Pressing one finger on this part must free the battery lid of a mower; pushed shut, the lid must latch by itself.

Datum: the part's pivot axis, along x; y rearward, z up.
- Two cradles, open at the top, carry the pivot: 4.2 mm wide, at x ±10.7 to ±14.3. They stand on a keeper that is screwed into the lid from below, after the part. Ribs of the lid above them, down to z 2.15, keep the pivot in.
- Lid: top face z 5.5, 2.4 mm thick, with an opening 61.4 × 21.4 mm centred at y −14. The part is fitted from below.
- The body's fixed catch is 18 mm wide; its underside is at z −18, and its edge at y 1, open to the rear.
- A 6 mm coil spring pushes up at y −14 with about 5 N.
- A stop in the lid, a post inside the spring with its top at z 0.8, allows 8° of turn.
- Worst load: somebody lifts the mower by the lid, 92 N on the catch. It must not open.
- Outdoors; has to slide without grease. 100,000 a year.

A pull on the lid must not turn the latch, so the hook bears straight below the pivot: its nose lies under the catch from y −1 to 1. The 92 N then has no lever to open it.

Pressing the front by 8° swings the hook back by 18 × sin 8° = 2.5 mm. That clears the 2 mm of overlap with 0.5 mm to spare. The nose slopes underneath, so a closing lid pushes it aside.

The hook's leg is 2 mm thick and about 14 mm wide, and stands 2.3 mm behind the load: 92 × 2.3 / 9.3 = 23 MPa in bending, 26 MPa with the pull. The 4 mm pivot pins bear more: each takes 46 N, 5.3 mm out from the hook, which makes 46 × 5.3 / 6.3 = 39 MPa. Acetal yields above 60 MPa, springs back and slides dry on catch and cradles. It must be a UV-stabilised grade, as sunlight turns plain acetal brittle.

The button, a hollow cap of 60 × 20 mm, stands 2 mm above the lid so that a finger finds it. Two toes at its front rest under the lid and hold it level against the spring. Pivot pins and spring peg are moulded on; one slide forms the hook's throat.

The model, in CadQuery:

```python
"""Latch. A rocker: pressing its front swings the hook back from under the body's catch. The hook bears plumb under the pivot, so a pull can't open it.

Drawn from the mower's origin: the pivot axis, the brief's datum, lies at y 43, z 199.5.
"""

import cadquery as cq

SIDES = (-1, 1)  # right, left

PLATE_Z = 205
LATCH = (0, 29, 60, 20, 9)
LATCH_PIVOT = (43, 199.5)
CATCH_Z = 181.5
LATCH_SPRING_Y = 29


def rocker(z0, z1, inset=0.0):
    """The rocker's rounded outline, drawn in by inset and narrowing from z0 to z1."""
    x, y, w, h, r = LATCH
    outline = cq.Sketch().rect(w - 2 * inset, h - 2 * inset).vertices().fillet(r - inset)
    return cq.Workplane("XY", origin=(x, y, z0)).placeSketch(outline).extrude(z1 - z0, taper=4)


y, z = LATCH_PIVOT
front = LATCH[1] - LATCH[3] / 2

hook_sides = (
    cq.Workplane("XY", origin=(0, y, z))
    .workplane(invert=True)
    .rect(14.4, 12)
    .extrude(z - (CATCH_Z - 5), taper=0.6)
)
hook = (
    cq.Workplane("YZ", origin=(-10, 0, 0))
    .polyline([
        (y - 1.2, z), (y + 3.6, z), (y + 3.3, CATCH_Z - 4.5), (y + 1.6, CATCH_Z - 4.5), (y - 1, CATCH_Z - 0.8), (y - 1, CATCH_Z - 0.1),
        (y + 1.3, CATCH_Z - 0.1), (y + 1.4, z - 2.2), (y - 1.1, z - 2.2),
    ])
    .close()
    .extrude(20)
    .intersect(hook_sides)
)

pivot_rib = cq.Workplane("XY", origin=(0, y - 2.7, z - 1.5)).rect(14, 5.4).extrude(3, taper=0.6)
pivot = cq.Workplane("YZ", origin=(-16, y, z)).circle(2).extrude(32)
front_ribs = (
    cq.Workplane("XY", origin=(0, 0, z))
    .pushPoints([(15 * s, front - 0.5) for s in SIDES])
    .rect(6, 4)
    .extrude(PLATE_Z - 2.4 - z, taper=0.6)
)
spring_post = (
    cq.Workplane("XY", origin=(0, LATCH_SPRING_Y, PLATE_Z + 0.5))
    .workplane(invert=True)
    .circle(2)
    .extrude(3, taper=5)
)

latch = (
    rocker(z, PLATE_Z + 2)
    .faces(">Z")
    .edges()
    .fillet(1.5)
    .cut(rocker(z, PLATE_Z, 2))
    .union(pivot_rib)
    .union(pivot)
    .union(hook)
    .union(front_ribs)
    .union(spring_post)
)

result = latch
```
